Design the cover for the three motor terminals at the end of a 48 V drone controller. It is jet-washed, sprayed with chemicals, and must not feed a fire. The datum is the arm's axis for height z, and the outer face of the squeezed end gasket for x. That gasket goes from 3 to 2 mm; it is 60 mm wide, from z = 23.3 to 49, with a notch 3.1 mm deep and 5.4 mm high in its side at each screw, and the arm's top is at z = 23. The case has M3 threads at y = ±29.5, z = 36. The end of the controller's board, which carries the terminals, is 49 mm wide, lies from z = 26 to 28.4 and stands out of the case to x = 10. Three cable lugs, 10 mm wide and 6.8 mm high, lie side by side at 12.5 mm pitch and end at x = 23; their screws reach z = 41. Three 7 mm leads and a 4 mm lead at y = 21 leave along x at z = 39.9, through a rubber seal that is pushed in afterwards. The lugs are crimped on before the cover is fitted. Yearly need: 48,000.

The lugs are on the leads before the cover arrives, so the opening must pass lugs, not just cable. One window of 48 x 10 mm, centred at z = 39.9, lets all three through side by side. The cover can then wait on the leads while the terminal screws are tightened, and slide home afterwards. A rubber plug fills the window.

The piece is a flanged cup in flame-retardant polycarbonate, moulded in one piece in a mould of two halves, with 0.6 degrees of draft on its walls. It is 32 mm long, which leaves about 7 mm between the lugs and the 2.2 mm end wall. Its underside clears the arm by 0.3 mm, and its inside corners are rounded 1.2 mm.

The flange is 3 mm thick and widens into an ear at each screw. A 5 mm stop round each hole stands 2 mm forward onto the case, so tightening the screws gives the gasket its set squeeze and does not bend the flange.

CAD program (CadQuery, mm):

```python
"""Phase cover."""

import math
import cadquery as cq

BOTH = (1, -1)
DRAFT = 1
CORNER = 1.2  # radius in the inside corners of mouldings, about half their wall
GASKET_GAP = 2
TUBE = 46
BARREL_D = 7
ESC_W = 60
ESC_PORT = (29.5, 36)
ESC_TAB_W = 49
ESC_BOARD_T = 2.4
ESC_BOARD_Z = 26
ESC_CAP_T = 3
PHASE_COVER_L = 32
ESC_CAP_TOP = 49
ESC_CAP_DRAFT = 0.6
BLOCK_H = 8


def mirrored(half):
    """A whole outline from its half at +u."""
    return half + [(-u, v) for u, v in reversed(half)]


def lean(length, draft=DRAFT):
    return abs(length) * math.tan(math.radians(draft))


def peg(at, d, start, end, draft):
    """Round boss, or cored hole, of diameter d at start, narrowing towards -X."""
    return cq.Solid.makeCone(
        d / 2, d / 2 - lean(end - start, draft), start - end,
        cq.Vector(start, *at), cq.Vector(-1, 0, 0),
    )


ESC_RIB = [(ESC_W / 2 + out, ESC_PORT[1] + up) for out, up in ((0, -4.5), (3, -3), (3, 3), (0, 4.5))]  # the flange's ear at each screw
ESC_PORTS = [(y * ESC_PORT[0], ESC_PORT[1]) for y in BOTH]
ESC_FOOT = TUBE / 2 + 0.3
ESC_CAP_WALL = 2.2


def terminal_room(length):
    bottom, top = ESC_FOOT + 2, ESC_CAP_TOP - ESC_CAP_WALL
    return (
        cq.Workplane("YZ", origin=(0, 0, (bottom + top) / 2))
        .rect(ESC_TAB_W + 0.8, top - bottom)
        .extrude(length, taper=ESC_CAP_DRAFT)
        .edges("not <X")
        .fillet(CORNER)
    )


def terminal_cup(length, top):
    """A flanged cup over one end of the board, from x = 0 on its gasket."""
    corners = mirrored([(ESC_W / 2, ESC_FOOT), *ESC_RIB, (ESC_W / 2, top)])
    flange = (
        cq.Sketch()
        .polygon(corners + corners[:1])
        .vertices(">>Y[1] or >>Y[4]").fillet(0.5).reset()
        .vertices(">Y or >X or <X").fillet(2).reset()
        .vertices("<Y").fillet(1).reset()
    )
    hood = (
        cq.Sketch()
        .rect(ESC_TAB_W + 2 * ESC_CAP_WALL, ESC_CAP_TOP - ESC_FOOT)
        .vertices().fillet(2).reset()
    )
    cup = cq.Workplane("YZ").placeSketch(flange).extrude(ESC_CAP_T, taper=ESC_CAP_DRAFT)
    cup = cup.union(
        cq.Workplane("YZ", origin=(0, 0, (ESC_FOOT + ESC_CAP_TOP) / 2))
        .placeSketch(hood)
        .extrude(length, taper=ESC_CAP_DRAFT)
    )
    cup = cup.cut(terminal_room(length - ESC_CAP_WALL))
    for at in ESC_PORTS:
        cup = cup.union(cq.Workplane(obj=peg(at, 5, 0, -GASKET_GAP, DRAFT)))  # stops for the gasket's squeeze
        cup = cup.cut(cq.Workplane(obj=peg(at, 3.3, ESC_CAP_T, -GASKET_GAP, 0.6)))
    return cup


BLOCK_TOP = ESC_BOARD_Z + ESC_BOARD_T + BLOCK_H
PHASE_Z = BLOCK_TOP + BARREL_D / 2
PHASE_WINDOW = cq.Sketch().rect(48, 10).vertices().fillet(3).reset()


def make_phase_cover():
    window = (
        cq.Workplane("YZ", origin=(PHASE_COVER_L - 3, 0, PHASE_Z))
        .placeSketch(PHASE_WINDOW)
        .extrude(3)
    )
    return terminal_cup(PHASE_COVER_L, ESC_CAP_TOP + 1).cut(window)


result = make_phase_cover()
```
